A lift carriage runs up a hollow steel mast on two plates that pass through a slot 40.6 mm wide in the mast's rear wall. The plates' inner faces are 23.4 mm apart. Something must stand between them over the full height, so that no finger fits into the slot, and must also hold the carriage if its chain breaks. A sprung pawl 6.35 mm thick then swings towards the slot. Its tooth, up to 8 mm high, ends 14 mm inside the mast's rear face; held back, the pawl stays more than 22 mm inside. From the mast's foot plate the tooth travels from 206 to 1,806 mm, and the top of the mast's cap is at 1,972 mm. The carriage weighs 54 kg and may fall about 25 mm. We build 200 masts a year.

One bar is meant to do both jobs. A 20 mm square tube stands in the middle of the slot and clears the moving plates by 1.7 mm on each side. In the slot of 40.6 mm it leaves two gaps of 10.3 mm, narrower than the 12 mm standard test finger. The gaps are still too wide: ISO 13857 reckons that a finger reaches 100 mm through a slot of 10 to 12 mm, and the chain runs 61 mm inside the mast's rear face. Before the masts are made, each gap must come down to 7.5 mm, where a fingertip reaches 20 mm, short of chain and pawl. That takes two changes by the neighbours, which only work together: the mast's designer is asked for a slot of 35 mm, and the carriage's designer for plates of 4 mm with the same inner faces, which keep 1.7 mm of room. A 19.05 mm tube would leave 8.0 mm in that slot, and nothing to spare for bending. The carriage's 6 mm cable passes the slot in a notch of one plate, and would stand out of a 4 mm plate by 1 mm on each side; two cables of 4 mm, one above the other in a longer notch, must replace it. The tube is held only at its ends: 10 N against its middle widen a gap by 10 × 1,960³ / (107 × 210,000 × 8,400) = 0.4 mm, to 7.9 mm. Past 8 mm a finger reaches 80 mm, so a mast has to be tested with a test finger pressed into the gap. The plates themselves run in the gaps and can still strike a fingertip; a sign beside the slot must warn of it. The mast's designer is also asked to open the cap's hole for the tube to 20.5 mm, with its middle 9 mm inside the mast's rear face. Flush with that face, the tube would touch the rubber buffers at the ends of the carriage's travel; standing out by 1 mm, it clears them by 1 mm.

The tube's front wall is drilled with 64 holes of 12 mm at a pitch of 25.4 mm, which sets the longest fall. The last hole's middle lies at 1,808 mm, just above the tooth's highest place. With 63 holes it would lie at 1,783 mm, and from 1,806 mm the carriage would drop 28 mm, 3 mm too far. The tooth enters the hollow tube, so the back wall stays whole. Between holes 13.4 mm of wall remain. S235 tube with a 2.5 mm wall is sawn to 1,972 mm, welded at the foot and steadied by the cap. Held so, it buckles at about 20.2 × 210,000 × 8,400 / 1,960² = 9.3 kN before the holes are taken off, against a resting load of 530 N. The shock of a real fall has to be tested.

CAD program (FreeCAD, mm):

```python
"""Slot bar."""

import math
import FreeCAD as App
import Part
from FreeCAD import Vector

PLATE = 9.53
THICK = 6.35
DECK_Z = 300
MAST_TOP = 2275
MAST_Z = DECK_Z + PLATE
SLOT_BAR, SLOT_BAR_WALL, SLOT_BAR_CORNER = 20, 2.5, 3  # it leaves two gaps of 7.5 in a slot of 35, and is the rack for the pawl's tooth
LIFT_Z = 385
LIFT_TRAVEL = 1600
PITCH = 12.7
ANCHOR_Z = LIFT_Z + 9 * PITCH
CATCH_AT = (300, ANCHOR_Z + 52)
CATCH_TOOTH = (21, -36)
RACK_D, RACK_PITCH, RACK_Z = 12, 25.4, CATCH_AT[1] + CATCH_TOOTH[1] + 2
RACK_HOLES = [RACK_Z + k * RACK_PITCH for k in range(math.ceil(LIFT_TRAVEL / RACK_PITCH) + 1)]  # the last one catches the carriage at the top of its travel


def holes(shape, d, points, normal, reach):
    """Cuts round holes square to a plane, this far to each side of it."""
    return shape.cut([Part.makeCylinder(d / 2, 2 * reach, p - normal * reach, normal) for p in points])


def rounded_box(w, h, r, length):
    box = Part.makeBox(w, h, length, Vector(-w / 2, -h / 2, 0))
    corners = [e for e in box.Edges if e.BoundBox.ZLength > length / 2]
    return box.makeFillet(r, corners)


def box_section(w, h, wall, r, length):
    outer = rounded_box(w, h, r, length)
    inner = rounded_box(w - 2 * wall, h - 2 * wall, r - wall, length)
    return outer.cut(inner)


bar = box_section(SLOT_BAR, SLOT_BAR, SLOT_BAR_WALL, SLOT_BAR_CORNER, MAST_TOP + THICK - MAST_Z)
bar = holes(bar, RACK_D, [Vector(0, -SLOT_BAR / 2, z - MAST_Z) for z in RACK_HOLES], Vector(0, -1, 0), 2 * SLOT_BAR_WALL)  # in its front wall, inside the mast

result = bar
Part.show(result)
```
